- Adapts a plastic hook, made for 10 mm busbars, to 5 mm bars as well. It must stay on the hook in both settings.
- Datum: height forward from the bar plane; z from the bar's upper edge.
- Hook lip: front at height −10.2, 4 thick, from z −9 up to z 7. Its back is recessed 0.45, with two notches 1.4 deep and 9.4 apart; the far side of the upper notch stands at full height.
- Necks on both sides, 11.3 apart at the lip. Each has a guide rib between heights −2.2 and −3.8, standing in to x ±4.3, above z 7.4.
- The bar arrives from below, is pinched with 50 N and drags upward with up to 20 N.
- The setting is changed with a screwdriver from behind.
- Live copper at 690 V. 60,000 a year.

The pinch should press on the lip, not on a detent. A 5 mm pad therefore sits in front of the lip, from height −5.2 to −10.2, and passes the 50 N on to it. Only the upward drag reaches the detent.

Behind the lip runs a spring arm 1.3 mm thick. Its square tooth stands 0.85 mm past the recessed land, 13.6 mm from the root: 3 × 1.3 × 0.85 / (2 × 13.6²) = 0.9 % strain per change. Against the upper notch's far side the tooth overlaps 1.3 mm, which ends the 9.4 mm travel. Pushed up, the pad clears the bar's edge by 0.4 mm.

A nose above the lip is grooved on both sides for the guide ribs, so the shoe cannot tip. The pad's lower corner has a 15° lead-in.

It is one profile, 10.6 mm wide, injection moulded in PA6-GF30 V0 and parted at mid-width. Two openings through the pad keep its walls near 1.7 mm.

The part in FreeCAD (millimetres):

```python
"""Shoe."""

import math

import FreeCAD as App
import Part
from FreeCAD import Vector

DRAFT = 0.6
PLAY = 0.2
BAR_THICK = 10
BAR_THIN = 5
LIP_H = -BAR_THICK - PLAY
LIP = 4
LIP_DROP = 9
LIP_RISE = 7
LEAD_IN = (0.6, 2.2)
SHOE_W = 10.6
SHOE_BRIDGE = 2.5
SHOE_ARM = 1.3
TOOTH = 1.3
TOOTH_Z = -6.6
TOOTH_LENGTH = 2
GUIDE_X = 4.3
GUIDE_H = (-2.2, -3.8)


def side(x, points):
    """Points in (height, z) at a place across the width."""
    return [Vector(x, -h, z) for h, z in points]


def inset(points, by):
    """The corners of a counterclockwise polygon, with every side moved inwards."""
    moved = []
    for i, (h, z) in enumerate(points):
        before, after = points[i - 1], points[(i + 1) % len(points)]
        a = Vector(before[1] - z, h - before[0], 0).normalize()
        b = Vector(z - after[1], after[0] - h, 0).normalize()
        shift = (a + b) * (by / (1 + a.dot(b)))
        moved.append((h + shift.x, z + shift.y))
    return moved


face, inner = LIP_H + BAR_THICK - BAR_THIN, LIP_H - LIP - PLAY
back, tooth, top = inner - SHOE_ARM, inner + TOOTH + PLAY, LIP_RISE + SHOE_BRIDGE
outline = [(face, LIP_RISE), (-PLAY, LIP_RISE), (-PLAY, top), (back, top), (back, -LIP_DROP), (back + 0.7, -LIP_DROP), (inner, TOOTH_Z - TOOTH_LENGTH),
           (tooth, TOOTH_Z - 0.5), (tooth, TOOTH_Z), (inner, TOOTH_Z), (inner, LIP_RISE), (LIP_H, LIP_RISE), (LIP_H, -LIP_DROP),
           (face - LEAD_IN[0], -LIP_DROP), (face, LEAD_IN[1] - LIP_DROP)]
root = outline.index((inner, LIP_RISE))


def body_section(x):
    """The outline, drafted from the middle of the shoe."""
    by = abs(x) * math.tan(math.radians(DRAFT))
    corners = inset(outline, by)
    # rounds the arm's root
    centre, radius = inner + 0.5, 0.5 + by
    rounding = [(centre - radius, LIP_RISE), (centre, LIP_RISE + radius),
                (centre + math.sqrt(radius**2 - by**2), LIP_RISE + by)]
    straight = [rounding[2]] + corners[root + 1:] + corners[:root] + [rounding[0]]
    arc = Part.Arc(*side(x, rounding)).toShape()
    return Part.Wire(Part.makePolygon(side(x, straight)).Edges + [arc])


def pocket_section(x, z):
    """An opening through the pad, which widens towards the ends."""
    by = abs(x) * math.tan(math.radians(DRAFT))
    h, dh, dz = (face + LIP_H) / 2, 1.7 / 2 + by, 6 / 2 + by
    corners = [(h - dh, z - dz), (h + dh, z - dz), (h + dh, z + dz), (h - dh, z + dz)]
    return Part.makePolygon(side(x, corners + corners[:1]))


stations = (-SHOE_W / 2, 0, SHOE_W / 2)
shoe = Part.makeLoft([body_section(x) for x in stations], True, True)
for dz in (-7.5 / 2, 7.5 / 2):
    z = (top - LIP_DROP) / 2 + dz
    shoe = shoe.cut(Part.makeLoft([pocket_section(x, z) for x in stations], True, True))

groove = Part.makeBox(SHOE_W - GUIDE_X + PLAY, GUIDE_H[0] - GUIDE_H[1] + 2 * PLAY, top - LIP_RISE,
                      Vector(GUIDE_X - PLAY, -GUIDE_H[0] - PLAY, LIP_RISE))
shoe = shoe.cut(groove).cut(groove.mirror(Vector(0, 0, 0), Vector(1, 0, 0)))

result = shoe
Part.show(result)
```
